- Lets a hand-swung pawl turn an indexing head's spindle one way, in steps of 15°.
- Datum: a shoulder on the spindle, facing rearward.
- Spindle seat: 52.06 mm diameter. A 3 mm ball, sunk in it 8.5 mm behind the shoulder with its centre at radius 25.5 mm, fixes the angle to the index holes.
- Bronze thrust washer, 52.4 to 63.2 mm diameter, 11.5 mm behind the shoulder. Drilling thrust of 1,500 N passes from shoulder to washer.
- Around it turns a collar of 64 mm bore.
- Pawl: a flat-ended 5.95 mm round pin with a 1.5 mm end chamfer, centred 4.25 mm behind the shoulder. It slides along a line 14.7 mm from the spindle axis, pressed inward by a light spring. Seen from the rear, with the lever down and the spindle at a stop, this line runs outward 135° clockwise from the ball, give or take whole steps of 15°, and passes the axis on the anticlockwise side. The pawl drives clockwise.
- Torque: 17 N·m if the lever is lifted while the spindle is still locked.
- Way oil. Build 1,500 a year.

The pawl is a round pin sliding in a straight bore, so each of the 24 teeth has a driving face parallel to that bore. The load then has no part that lifts the pawl out. On the return stroke the flat floor of the gap acts as a ramp and raises it.

Lifting against a locked spindle puts 17 N·m / 0.0286 m = 590 N on one tooth. That and the constant clicking call for tool steel, turned, milled, hardened and ground. The roots are rounded to 1.5 mm, which the pawl's chamfer clears, and at least 2.4 mm of ring remains under them.

The gaps are only 8 mm long. Behind them 3.5 mm stays solid and gives the washer a face without tooth gaps, at 1,500 N / 960 mm² = 1.6 MPa.

The 52 mm bore is a press fit on the seat. A round-bottomed groove in it takes the ball. The outside, 63 mm, clears the collar by 0.5 mm all round.

The part in CadQuery (millimetres):

```python
"""Ratchet."""

from math import cos, radians, sin
import cadquery as cq

RATCHET_R, RATCHET_X, RATCHET_BORE = 31.5, (-20.5, -9), 52  # a ring, pressed on
TIMING_D = 3
TIMING_R = 25.5
TOOTH_FROM, TOOTH_TO, TOOTH_L, TOOTH_ROOT = 20, 34, 8, 1.5
TOOTH_FACE, TOOTH_FLOOR = RATCHET_R * sin(radians(TOOTH_FROM)), RATCHET_R * cos(radians(TOOTH_TO))
STOPS = 24
PAWL_ANGLE = 45


def make_ring(d, bore, length):
    return cq.Workplane("XY").circle(d / 2).circle(bore / 2).extrude(length)


ratchet = (
    make_ring(2 * RATCHET_R, RATCHET_BORE, RATCHET_X[1] - RATCHET_X[0])
    .faces("<Z")
    .edges(cq.selectors.RadiusNthSelector(0))
    .chamfer(0.5)
)

gap = (
    cq.Workplane("XY")
    .box(8, 12, TOOTH_L, centered=False)
    .edges("|Z")
    .fillet(TOOTH_ROOT)
    .translate((TOOTH_FLOOR, TOOTH_FACE, 0))
)
for i in range(STOPS):
    ratchet = ratchet.cut(gap.rotate((0, 0, 0), (0, 0, 1), PAWL_ANGLE + i * 360 / STOPS))

timing_hole = (
    cq.Workplane("XY")
    .center(-TIMING_R - 0.1, 0)
    .circle(TIMING_D / 2)
    .extrude(RATCHET_X[1] - RATCHET_X[0])
)

result = ratchet.cut(timing_hole)
```
